An operator's console has a wheeled base and a control desk, and this piece is the pillar between them. The base's flat top is 540 mm square and 230 mm above the floor. The desk's flat underside is at 900 mm, 520 mm wide and 215 mm from front to back, with a 120 mm cable hole in it. The pillar must stay within that underside and surround the hole. Cables climb inside it; they come in through a separate flat plate, which closes the pillar's rear after the pillar is fixed to the base. People pull the console along by a handle at 940 mm height, with up to 300 N. Base and desk are thin sheet steel. We build 50 a year.

The pillar is 670 mm high, the distance from base to desk. A closed tube would carry the load, but it could only be welded to the base from outside. A folded U is open at the rear until the closing plate goes on, so the welder also reaches its foot from inside.

The front is 286 mm wide and the two sides are 200 mm deep. With the 2 mm rear plate that makes 202 mm, inside the desk's 215 mm, with room left round the 120 mm hole.

A pull of 300 N at the handle acts 710 mm above the base and gives 213 N m. Closed to a box of 2 mm sheet, the pillar has a modulus of about 140,000 mm³, so the stress is under 2 MPa. Its width is there to spread the load over the thin sheets above and below, and for steadiness when keys are pressed.

DC01 folds cleanly and matches its neighbours for welding. A rectangular laser blank and two folds make it, with no holes.

CAD program (CadQuery, mm):

```python
"""Console stand, lying on its front: the origin is the middle of the front's outer face, Y points up the pillar and Z to its open rear."""

import cadquery as cq

SHEET = 2
BEND = 2 * SHEET  # outside radius of a fold
EDGE_BREAK = 0.3
CART_TOP = 230
STAND = (286, 200)
STAND_TOP = 900


def break_rim(body, size):
    """Breaks a formed sheet's cut edges on both faces."""
    cuts = body.faces("<Y or >Y or >Z")
    return cuts.edges().filter(lambda edge: edge.Length() > 2 * BEND).chamfer(size)


def channel(w, d, h, radius):
    """A block w x d x h standing on XY, with its two long bottom edges rounded."""
    return (
        cq.Workplane("XY")
        .box(w, d, h, centered=(True, True, False))
        .edges("|Y and <Z")
        .fillet(radius)
    )


length = STAND_TOP - CART_TOP

inside = channel(STAND[0] - 2 * SHEET, length, STAND[1], BEND - SHEET).translate((0, 0, SHEET))
part = channel(STAND[0], length, STAND[1], BEND).cut(inside)

result = break_rim(part, EDGE_BREAK)
```
